Our placement head changes its ten nozzles by itself, and this block is where they wait. It must hold ten spares and have ten free places for those coming off. Heights are from the floor, x and y from the block's centre.

Spindles stand at 16 mm pitch. Raised nozzle tips are at z = 955 and can go down 45 mm. A nozzle has a flange 11 across and 1.5 thick, 10 mm above its tip; below that it is up to 7 mm thick. The block stands on a support 110 wide and 20 deep at z = 870, with M4 threads at x = ±40.

A sliding plate on top holds the flanges down. It runs on two M4 shoulder screws at x = ±92. Its cylinder hangs on the front, by M3 screws at x = 78, z = 900 and 918. Pulling off ten nozzles lifts with about 24 N. 150 a year.

Two rows of ten pockets, 24 mm apart, let the head drop a full set in one row and fetch another from the next. I mill the block from aluminium bar, 210 x 54 x 54 mm; at 150 a year a casting would still need every pocket machined.

The top lies at z = 924. A seated nozzle's tip is then at 912.3, a stroke of 42.7 mm out of 45.

Each pocket has a recess 11.2 across and 1.7 deep, so the flange ends 0.2 mm below the surface and the sliding plate passes over it. The 7.5 mm hole below goes 13 mm deep and clears the tip by 1.3 mm.

Two M4 screws hold the block against the 24 N. Their heads sit 24 mm down in counterbores between the rows, out of the sliding plate's way.

The part in build123d (millimetres):

```python
"""Nozzle station. The front row holds the spare nozzles, the rear row takes those of the head; a spindle reaches them at a stroke of 42.7."""

import functools
import math
from build123d import *

DRILL_POINT = 140
THREAD = {2: (0.4, 1.6, 2.4, 4.4), 3: (0.5, 2.5, 3.4, 6), 4: (0.7, 3.3, 4.5, 8), 5: (0.8, 4.2, 5.5, 10), 6: (1, 5, 6.6, 11),
          8: (1.25, 6.8, 9, 15), 10: (1.5, 8.5, 11, 18), 24: (3, 21, 26, 40)}  # pitch, tap drill, clearance, counterbore
SPINDLES = 10
PITCH = 16
LARGE_NOZZLE = (5.5, 7, 7)
CAMERA_TOP = 870
UPRIGHT_SCREW = 40
STATION_TOP = 924
STATION_HALF = 105
STATION_ROWS = (-12, 12)
STATION_SEAT, POCKET_DEEP = CAMERA_TOP + 30, 1.7
RIGHT = (1, 0, 0)
BACK = (0, 1, 0)
UP = (0, 0, 1)
DOWN = (0, 0, -1)
CUT, BOTH, FOOTED = Mode.SUBTRACT, (-1, 1), (Align.CENTER, Align.CENTER, Align.MIN)


def mid(size, centre=0):
    return centre - size / 2, centre + size / 2


def row(count, pitch, centre=0):
    return [centre + (k - (count - 1) / 2) * pitch for k in range(count)]


def grid(xs, ys, zs):
    listed = lambda v: v if isinstance(v, (list, tuple)) else [v]
    return [(x, y, z) for x in listed(xs) for y in listed(ys) for z in listed(zs)]


def facing(points, way):
    """A place at each point, with its z along way."""
    return [Plane(p, x_dir=BACK if abs(way[0]) == 1 else RIGHT, z_dir=way).location for p in points]


def across(axis, at):
    """The sketch plane square to an axis; its coordinates are y z, x z or x y."""
    return {"x": Plane.YZ.offset(at), "y": Plane.XZ.offset(-at), "z": Plane.XY.offset(at)}[axis]


def outline(plane, corners):
    """A closed sketch; a corner with a third number is rounded by it."""
    with BuildSketch(plane) as sketch:
        Polygon(*[c[:2] for c in corners], align=None)
        for c in corners:
            if len(c) > 2 and c[2]:
                fillet(sketch.vertices().sort_by_distance((c[0], c[1], 0))[0], c[2])
    return sketch.sketch


def oblong(u, v, r=0):
    return [(u[0], v[0], r), (u[1], v[0], r), (u[1], v[1], r), (u[0], v[1], r)]


def prism(axis, span, corners, mode=Mode.ADD):
    extrude(outline(across(axis, min(span)), corners), abs(span[1] - span[0]), dir={"x": RIGHT, "y": BACK, "z": UP}[axis], mode=mode)


def block(x, y, z, mode=Mode.ADD, r=0, axis="z"):
    """A box between pairs of coordinates; r rounds its edges along the axis."""
    span, u, v = {"x": (x, y, z), "y": (y, x, z), "z": (z, x, y)}[axis]
    prism(axis, span, oblong(sorted(u), sorted(v), r), mode)


def rods(points, way, d, length, mode=Mode.ADD):
    with Locations(*facing(points, way)):
        Cylinder(d / 2, length, align=FOOTED, mode=mode)


def holes(points, way, d, depth):
    rods(points, way, d, depth, CUT)


def turned(profile, mode=Mode.ADD):
    """Revolves corners (diameter, z) about z."""
    revolve(outline(Plane.XZ, [(d / 2, z) for d, z in profile]), Axis.Z, mode=mode)


@functools.cache
def drilling(d, depth, thread=0, thread_depth=0):
    with BuildPart() as room:
        mouth = [(thread, 0), (thread, thread_depth), (d, thread_depth)] if thread else [(d, 0)]
        turned([(0, 0), *mouth, (d, depth), (0, depth + d / 2 / math.tan(math.radians(DRILL_POINT / 2)))])
    return room.part


def blind(points, way, d, depth):
    with Locations(*facing(points, way)):
        add(drilling(d, depth), mode=CUT)


def tapped(points, way, m, depth):
    """Blind threads, drilled two pitches deeper."""
    with Locations(*facing(points, way)):
        add(drilling(THREAD[m][1], depth + 2 * THREAD[m][0], m, depth), mode=CUT)


def screw_holes(points, way, m, depth, sink=0):
    """Clearance holes, counterbored by sink."""
    holes(points, way, THREAD[m][2], depth)
    if sink:
        holes(points, way, THREAD[m][3], sink)


SPINDLE_XS = row(SPINDLES, PITCH)


def mirrored(values):
    return sorted({s * v for v in (values if isinstance(values, (list, tuple)) else [values]) for s in BOTH})


POCKET_POINTS = grid(SPINDLE_XS, STATION_ROWS, STATION_TOP)
SHUTTER_POINTS = grid(mirrored(92), 0, STATION_TOP)
SHUTTER_RAM = (STATION_HALF - 42, -27, STATION_TOP - 15)  # the cylinder's foot; it lies along x on the station's front

with BuildPart() as body:
    block(mid(2 * STATION_HALF), mid(-2 * SHUTTER_RAM[1]), (CAMERA_TOP, STATION_TOP), r=3)
    holes(POCKET_POINTS, DOWN, 11.2, POCKET_DEEP)
    blind(POCKET_POINTS, DOWN, LARGE_NOZZLE[2] + 0.5, 13)
    tapped(SHUTTER_POINTS, DOWN, 4, 9)
    screw_holes(grid(mirrored(UPRIGHT_SCREW), 0, STATION_TOP), DOWN, 4, STATION_TOP - CAMERA_TOP, STATION_TOP - STATION_SEAT)
    tapped(grid(SHUTTER_RAM[0] + 15, -27, row(2, 18, SHUTTER_RAM[2])), BACK, 3, 9)

result = body.part
```
